In a telescopic arm, a small gear rolls along the underside of the moving outer stage and pushes it. The toothed part for that stage is wanted.

- Gear: module 1.5, 18 teeth, 20°, 12 mm wide, case-hardened; its axis lies 24 mm below the stage's flange.
- The gear travels 365 mm to either side of the middle; a tooth gap stands over its axis at the middle.
- The flange is 754 mm long and 3 mm thick, with 3.4 mm holes at 0, ±158 and ±316 mm. Its height scatters by 0.8 mm either way, so packings of 0.3 to 1.8 mm, nominally 1, lie at each hole.
- Backlash after packing: 0.3 to 0.5 mm.
- Room beside the holes' line: 7 mm to one side, 9 to the other. The gear reaches 6.8 mm to the first side and 5.2 to the other.
- Force: 200 N along the stage.
- Greased, in a dusty hall. 600 a year.

The hardened gear can run on a softer rack. Under 200 N the flanks press on each other with 213 N, over 10 mm of width and at a flank radius of 4.6 mm: 0.418 x √(213 x 206000 / (10 x 4.6)) = 410 MPa. 42CrMo4, quenched and tempered to about 300 HB, bears some 700. So I cut the teeth in a flat bar bought in that state and leave them so. Induction hardening would reach the screw holes, which end close under the tooth roots, and could crack the steel between.

The gear's pitch radius is 13.5 mm, so the pitch line must lie 24 - 13.5 = 10.5 mm under the flange. With 1 mm of packing, that is 9.5 mm from the rack's back, and the bar is 11 mm high.

It is 10 mm wide, which fits the narrower side with 2 mm to spare and lies wholly on the gear. By Lewis, one tooth sees 200 / (10 x 1.5 x 0.48) = 28 MPa.

The rack runs the flange's full 754 mm and keeps 12 mm of teeth beyond the gear's axis at each end of the stroke.

Five M3 threads enter from the back, 5 mm deep. With their drill points they end about 0.7 mm short of the tooth roots, so they never break into a gap. The back is faced, so that the packings alone set the height.

The part in FreeCAD (millimetres):

```python
"""Rack for the outer stage, drawn upside down: its back, which faces the flange, lies on z = 0, and its teeth point up.

Its height is RACK_H, from the flange to the tooth tips, less the nominal packing SHIM_T.
"""

import math
import FreeCAD as App
import Part
from FreeCAD import Vector

Z = Vector(0, 0, 1)
PITCH = {3: 0.5, 4: 0.7, 5: 0.8, 6: 1.0, 8: 1.25, 12: 1.0}  # thread size: pitch; only M3 is used here
DRILL_POINT = 118
PRESSURE_ANGLE = 20
RACK_BACKLASH = 0.3
ARM_L = 754
ARM_MODULE = 1.5
RACK_W = 10
RACK_H = 12
RACK_SCREW_X = (-316, -158, 0, 158, 316)
SHIM_T = 1
TOP_RACK_THREAD = 5


def pilot_depth(size, depth):
    return depth + round(2 * PITCH[size] + 0.2, 1)


def tap_drill(size):
    return round(size - PITCH[size], 2)


def blind_thread(size, depth, point, out):
    core, deep = tap_drill(size) / 2, pilot_depth(size, depth)
    thread = Part.makeCylinder(size / 2, depth, point, -out)
    pilot = Part.makeCylinder(core, deep - depth, point - out * depth, -out)
    tip = Part.makeCone(core, 0, core / math.tan(math.radians(DRILL_POINT / 2)), point - out * deep, -out)
    return thread.multiFuse([pilot, tip])


def tap(body, size, depth, points, out):
    """Blind tapped holes in a face that looks along out."""
    return body.cut([blind_thread(size, depth, p, out) for p in points])


RACK_GAPS = 2 * round(ARM_L / 2 / (math.pi * ARM_MODULE)) + 1


def rack_outline(height):
    """Back on z = 0, teeth up, a gap in the middle and half a gap at each end."""
    pitch, lean, line = math.pi * ARM_MODULE, math.tan(math.radians(PRESSURE_ANGLE)), height - ARM_MODULE
    root, half = line - 1.25 * ARM_MODULE, lambda z: pitch / 4 + RACK_BACKLASH / 2 + (z - line) * lean
    gaps = [(k - RACK_GAPS // 2) * pitch for k in range(RACK_GAPS)]
    teeth = [p for x in reversed(gaps) for p in ((x + half(height), height), (x + half(root), root), (x - half(root), root), (x - half(height), height))]
    points = [(-ARM_L / 2, 0), (ARM_L / 2, 0), (ARM_L / 2, root), *teeth[2:-2], (-ARM_L / 2, root)]
    return Part.Face(Part.makePolygon([Vector(x, -RACK_W / 2, z) for x, z in points + points[:1]]))


rack = rack_outline(RACK_H - SHIM_T).extrude(Vector(0, RACK_W, 0))
rack = tap(rack, 3, TOP_RACK_THREAD, [Vector(x, 0, 0) for x in RACK_SCREW_X], -Z)

result = rack.removeSplitter()
Part.show(result)
```
